The handle of a pool cleaner has two sliding floats, each a moulded shell with a foam core, and this part closes the shell's open outer end; that makes 40,000 a year. The opening is a rounded triangle, point down, 127 mm wide and 72 mm high, with a 2 mm wall of ASA and a small gate mark on the rim, at the left seen from outside, 48 mm above the lowest point; the core ends 3.2 mm inside. The shell has four 3 mm vents in its top, the nearest 24 mm from the rim. The closed float slides through a collar 0.6 mm larger all round, so nothing may stand out past the shell, and the end may be up to 20 mm long. A thumb must be able to push the float in at this end with up to 50 N, in sun and water, and trapped air must escape. The float is pushed out by another dent, at the shell's inner end.

Since the shell is ASA, the cap is too, so that the two can be welded. A rim 3 mm long enters the shell with 0.1 mm of play and places the cap. The shoulder outside it meets the shell's 2 mm wall face to face. Round a joint more than 300 mm long, a 50 N push is under 0.1 MPa on average.

The cap is 16 mm deep and tapers outward, so it never catches in the collar. A dent in its top, about 30 mm wide at the surface and 10 mm deep, is open at the end and gives the thumb a back wall to push the float in by. It has no edge to pull on. The end is a flat band between two facets.

A pocket 0.8 mm deep and 8 mm wide in the shoulder clears the gate mark, which would otherwise hold the joint open. The end has two holes. The 2 mm hole alone would not let all the air out: it lies 39 mm above the lowest point, and the room in the cap rises 29 mm higher. Air up there could reach the shell's vents only past the core, which floats up against the shell's roof. So a second hole, 6 mm wide, lies 62 mm above the lowest point and 18 mm to one side of the middle, beside the dent; the first hole lets water in. Surface tension stops the air at a 2 mm hole unless the water inside stands more than 15 mm below it, at a 6 mm hole only 5 mm. In still water the top 11 mm or so of the room still keeps its air; whether the robot's movement shakes that out must be tried in a pool. The part is injection moulded, parted at the weld face, with a 2 mm end wall.

CAD program (build123d, mm):

```python
"""Float cap, drawn at its place in the handle: x points out of the shell, whose rim it meets at x = 189; z is up, and the lowest point of the opening is at z = 185."""

import math
from build123d import *

DRAFT = 0.7  # degrees
SHUT_OFF = 4  # degrees, on edges where the halves of a mould shut on each other
ARM_SEAM = 185
FLOAT = [(12, 185, 8), (73, 234, 13), (46, 251, 30), (0, 258, 80)]
RIDGE = 2.5
FLOAT_JOINT = 189
FLOAT_END = 205
FLOAT_WALL = 2
CAP_HOLE_D, CAP_HOLE_Z = 2, 224
AIR_HOLE_D, AIR_HOLE_Y, AIR_HOLE_Z = 6, 18, 247  # high up beside the dent, lets the air out
GATE_Z, GATE_POCKET_W, GATE_POCKET_H = 233, 8, 0.8  # in a cap's shoulder, for the vestige of the float's gate
ADD = Mode.ADD
CUT = Mode.SUBTRACT
XY = Plane.XY
YZ = Plane.YZ


def mirrored(half):
    """A closed outline from its right half, listed from the bottom up; a corner is (u, v) or (u, v, radius)."""
    return [*half, *[(-p[0], *p[1:]) for p in reversed(half) if p[0]]]


def rect(u0, u1, v0, v1, r=0):
    return [(u0, v0, r), (u1, v0, r), (u1, v1, r), (u0, v1, r)]


def pad(u, v, w, h, r=0):
    return rect(u - w / 2, u + w / 2, v - h / 2, v + h / 2, r)


def disc(d, u=0, v=0):
    return [(u, v, d / 2)]


def outline(corners, inset=0):
    """The face within these corners, rounded by their radii and set in by inset."""
    if len(corners) == 1:
        u, v, r = corners[0]
        return Face(Wire.make_circle(r - inset, Plane((u, v, 0))))
    points = [Vector(p[0], p[1]) for p in corners]
    if sum(a.cross(b).Z for a, b in zip(points, points[1:] + points[:1])) < 0:
        return outline(corners[::-1], inset)
    ends, arcs = [], []
    for k, (p, corner) in enumerate(zip(points, corners)):
        before, after = (p - points[k - 1]).normalized(), (points[(k + 1) % len(points)] - p).normalized()
        turn = math.atan2(before.cross(after).Z, before.dot(after))
        inward = Vector(0, 0, 1).cross(before + after).normalized()
        p += inward * (inset / math.cos(turn / 2))
        if len(corner) > 2 and corner[2]:
            r = math.copysign(max(corner[2] - math.copysign(1, turn) * inset, 0.3), turn)
            reach = r * math.tan(turn / 2)
            ends.append((p - before * reach, p + after * reach))
            arcs.append([Edge.make_three_point_arc(ends[-1][0], p + inward * (r / math.cos(turn / 2) - r), ends[-1][1])])
        else:
            ends.append((p, p))
            arcs.append([])
    return Face(Wire([e for k, arc in enumerate(arcs) for e in (Edge.make_line(ends[k - 1][1], ends[k][0]), *arc)]))


def lofted(plane, levels, ruled=True):
    """A solid through levels of (height over the plane, corners, inset)."""
    return Solid.make_loft([(plane.offset(h) * outline(corners, inset)).outer_wire() for h, corners, inset in levels], ruled)


def prism(plane, corners, start, end, inset=0, draft=DRAFT):
    """An outline drawn out from start to end, narrowing by the draft as it goes."""
    if not draft:
        return Solid.extrude(plane.offset(start) * outline(corners, inset), plane.z_dir * (end - start))
    return lofted(plane, [(start, corners, inset), (end, corners, inset + abs(end - start) * math.tan(math.radians(draft)))])


def drafted(plane, outlines, start, end, mode=ADD, inset=0, draft=DRAFT):
    """Feature: walls, ribs, bosses or pockets with draft, widest at start."""
    add([prism(plane, corners, start, end, inset, draft) for corners in outlines], mode=mode)


def straight(plane, outlines, start, end, mode=ADD, inset=0):
    """Feature: the same without draft."""
    drafted(plane, outlines, start, end, mode, inset, 0)


def ridged(x, way, inset=0):
    """All that lies inside a float's end, which stands out in a ridge at x."""
    fall = RIDGE * 80 / 74
    return prism(XY, [(x - way * fall, -80), (x, 0), (x - way * fall, 80), (x - way * 170, 80), (x - way * 170, -80)], 160, 270, inset, 0)


def thumb_scoop(x, way, inset=0):
    """The dent at each end of a float's top."""
    def dent(half, floor):
        return mirrored([(half, floor, half * 0.7), (half + 9, 268)])
    return lofted(YZ, [(x + way * 2, dent(11, 247), -inset), (x - way * 9, dent(10, 249), -inset), (x - way * (12.5 + 0.5 * inset), dent(7, 259), -inset)])


def gate_pocket():
    """Across the shell's wall at its gate mark, on the -y side."""
    return pad(outline(mirrored(FLOAT)).bounding_box().min.X, GATE_Z, 2 * FLOAT_WALL, GATE_POCKET_W)


shape, lap = mirrored(FLOAT), (ARM_SEAM - FLOAT_JOINT) * math.tan(math.radians(0.55))
with BuildPart() as cap:
    add(prism(YZ, shape, FLOAT_JOINT, FLOAT_END, lap) & ridged(FLOAT_END + 0.5, 1))  # a flat band between two facets
    straight(YZ, [shape], FLOAT_JOINT - 3, FLOAT_JOINT, inset=FLOAT_WALL + 0.1)
    add(thumb_scoop(FLOAT_END, 1), mode=CUT)
    with BuildPart(mode=CUT) as room:
        add(prism(YZ, shape, FLOAT_JOINT - 3, FLOAT_END - FLOAT_WALL, FLOAT_WALL + 1.6) & ridged(FLOAT_END + 0.5, 1, FLOAT_WALL))
        fillet(room.edges().filter_by(lambda edge: edge.center().X > FLOAT_END - 5 and abs(edge.tangent_at(0.5).Z) < 0.999), FLOAT_WALL / 2)
        add(thumb_scoop(FLOAT_END, 1, FLOAT_WALL), mode=CUT)
    drafted(YZ, [gate_pocket()], FLOAT_JOINT, FLOAT_JOINT + GATE_POCKET_H, CUT, draft=SHUT_OFF)
    straight(YZ, [disc(CAP_HOLE_D, 0, CAP_HOLE_Z), disc(AIR_HOLE_D, AIR_HOLE_Y, AIR_HOLE_Z)], FLOAT_JOINT, FLOAT_END + 1, CUT)

result = cap.part
```
